A technician must be able to pull the battery out of a mobile robot sideways, and the same piece closes the hole it leaves. Datum: the floor plate's top, under the battery's centre; x along the battery, y across.
- Battery: 320 x 122 x 134, 9.8 kg. A strap over it fastens with M4 at (±179, ±10).
- It leaves towards −x. The inner end is held by two fixed shoulder screws, 5.5 diameter and 2.5 under the head, at (192, ±45).
- The opening lies in the plane x −270, from y −67 to 66. Two M4 threads in that plane are at y 78, z 13.5 and 43.5. A shell covers the side from z 62 up; four screws hold it, and it comes off first.
- Castors sweep radius 68 about (±185, 134).
- Braking reaches 2.5 m/s².
- 100 a year.

Drawer and cover can be one folded piece. The battery stands to z 136, so the shell has to come off first; then two screws release everything. I use 2 mm S235, laser cut, bent, brushed and powder coated.

The tray is a channel 126 wide inside, 2 more than the battery on each side, with walls 20 high. One wall runs the whole channel. The other is only 280 long, and beyond it the floor is cut back to y 57. A full-width tray would pass the castors' sweep with 1 to spare; this leaves 9 in place. As the drawer comes out, the short wall still passes the outer castor's sweep with 1, as much as it has to the opening's edge, whichever way the wheel points.

The outer end folds up into a front 160 wide that reaches z 61 and overlaps the opening, with two clearance holes for the M4 threads. It does not quite close it: below z 6 the front is only as wide as its bend, y ±57, and a gap 6 high and 9 to 10 wide stays at each lower corner, too low for a finger. To close it, the front must run down to z 0 on both sides of the bend, with only a relief cut 2 wide left at each end of the bend.

At the inner end two open slots, 5.8 wide with flared mouths, slide under the shoulder screws. The 2 mm sheet has 0.5 of play there, less the coating. Braking pushes with only 9.8 × 2.5 = 25 N. Four holes take pressed studs for the strap.

CAD program (FreeCAD, mm):

```python
"""Battery tray."""

import math

import FreeCAD as App
import Part
from FreeCAD import Vector

X, Y, Z = Vector(1, 0, 0), Vector(0, 1, 0), Vector(0, 0, 1)
CLEAR = {3: 3.4, 4: 4.5, 5: 5.5, 6: 6.6, 8: 9.0}
EDGE_BREAK = 0.3  # on the cut edges of sheet that a hand meets


def both(*values):
    return [side * v for v in values for side in (-1, 1)]


def grid(xs, ys, zs):
    return [(x, y, z) for x in xs for y in ys for z in zs]


BASE_W = 560
HEM_Z = 96
FLOOR_Z, FLOOR_T = 30, 4
FLOOR_TOP = FLOOR_Z + FLOOR_T
SKIRT_IN = 10
SKIRT_X = BASE_W / 2 - SKIRT_IN
BULKHEAD_Y = 86
HATCH_END, HATCH_LAP, HATCH_H = 222, 24, HEM_Z - 1 - FLOOR_Z  # the tray's front ends 1 below the shell
HATCH_L, HATCH_Z = HATCH_END + HATCH_LAP - BULKHEAD_Y, FLOOR_Z + HATCH_H / 2
BATTERY = (320, 122, 134)
BATTERY_Y = 156
TRAY_T = 2
TRAY_H = 20
STRAP_STUDS = grid(both(BATTERY[0] / 2 + 19), both(10), [0])
TRAY_END, TRAY_PIN = 200, (5.5, 2.5)  # the tray is a drawer: with the shell off it draws out towards -x; its far end slides under two shoulder screws
TRAY_WALL_X, TRAY_WAIST = 140, 57  # beyond these the tray's +y side is cut back, 9 clear of the castors' sweep
TRAY_PINS = grid([TRAY_END - 8], both(45), [0])


def block(x0, x1, y0, y1, z0, z1):
    return Part.makeBox(x1 - x0, y1 - y0, z1 - z0, Vector(x0, y0, z0))


def rounded(shape, middles, radius):
    """Fillets the edges that have their middles at these points."""
    edges = [e for e in shape.Edges
             if any((e.CenterOfMass - Vector(*m)).Length < 0.01 for m in middles)]
    return shape.makeFillet(radius, edges)


def holes(points, way, d, depth):
    """Cutters for holes into the face that looks along way."""
    return [Part.makeCylinder(d / 2, depth, Vector(*p), way * -1) for p in points]


half, face, root = BATTERY[1] / 2 + 2 * TRAY_T, -SKIRT_X - TRAY_T, 3 * TRAY_T
start, (x, y, _), slot = face + 2 * root, TRAY_PINS[1], TRAY_PIN[0] + 0.3

# floor and sides, bent from sheet
middle, inside = (start + TRAY_END) / 2, half - TRAY_T
outer = rounded(block(start, TRAY_END, -half, half, 0, TRAY_H),
                [(middle, side, 0) for side in both(half)], 2 * TRAY_T)
inner = rounded(block(start, TRAY_END, -inside, inside, TRAY_T, TRAY_H),
                [(middle, side, TRAY_T) for side in both(inside)], TRAY_T)
channel = outer.cut(inner)
for x0 in (-BASE_W - TRAY_WALL_X, TRAY_WALL_X):
    channel = channel.cut(block(x0, x0 + BASE_W, TRAY_WAIST, half + 1, -1, TRAY_H + 1))

# bend between the floor and the front
outer = rounded(block(face, start, -TRAY_WAIST, TRAY_WAIST, 0, root),
                [(face, 0, 0)], 2 * TRAY_T)
inner = rounded(block(-SKIRT_X, start, -TRAY_WAIST, TRAY_WAIST, TRAY_T, root),
                [(-SKIRT_X, 0, TRAY_T)], TRAY_T)
bend = outer.cut(inner)

# the front, which covers the opening
y0, y1, top = BULKHEAD_Y - BATTERY_Y, BULKHEAD_Y + HATCH_L - BATTERY_Y, HATCH_H - FLOOR_T
front = block(face, -SKIRT_X, y0, y1, root, top)
front = rounded(front, [(face + TRAY_T / 2, side, top) for side in (y0, y1)], 2)
front = front.makeChamfer(EDGE_BREAK, [e for e in front.Edges
                                     if e.BoundBox.XMax < face + 0.1 and e.CenterOfMass.z > root + 1])

tray = channel.multiFuse([bend, front]).removeSplitter()

hatch_holes = grid([face], [y1 - HATCH_LAP / 2], [HATCH_Z - FLOOR_TOP + dz for dz in both(15)])
cutters = holes(hatch_holes, -X, CLEAR[4], TRAY_T)
cutters += holes(STRAP_STUDS, -Z, 4, TRAY_T)
corner = 1.2 * slot / math.sqrt(2)
for yc in both(y):
    cutters.append(Part.makeCylinder(slot / 2, TRAY_T, Vector(x - 1, yc, 0)).fuse(
        block(x - 1, TRAY_END + 9, yc - slot / 2, yc + slot / 2, 0, TRAY_T)))
    lead_in = Part.makePolygon([
        Vector(TRAY_END - corner, yc, 0),
        Vector(TRAY_END, yc - corner, 0),
        Vector(TRAY_END + corner, yc, 0),
        Vector(TRAY_END, yc + corner, 0),
        Vector(TRAY_END - corner, yc, 0),
    ])
    cutters.append(Part.Face(lead_in).extrude(Z * TRAY_T))  # lead-in
for cutter in cutters:
    tray = tray.cut(cutter)

result = tray.removeSplitter()
Part.show(result)
```
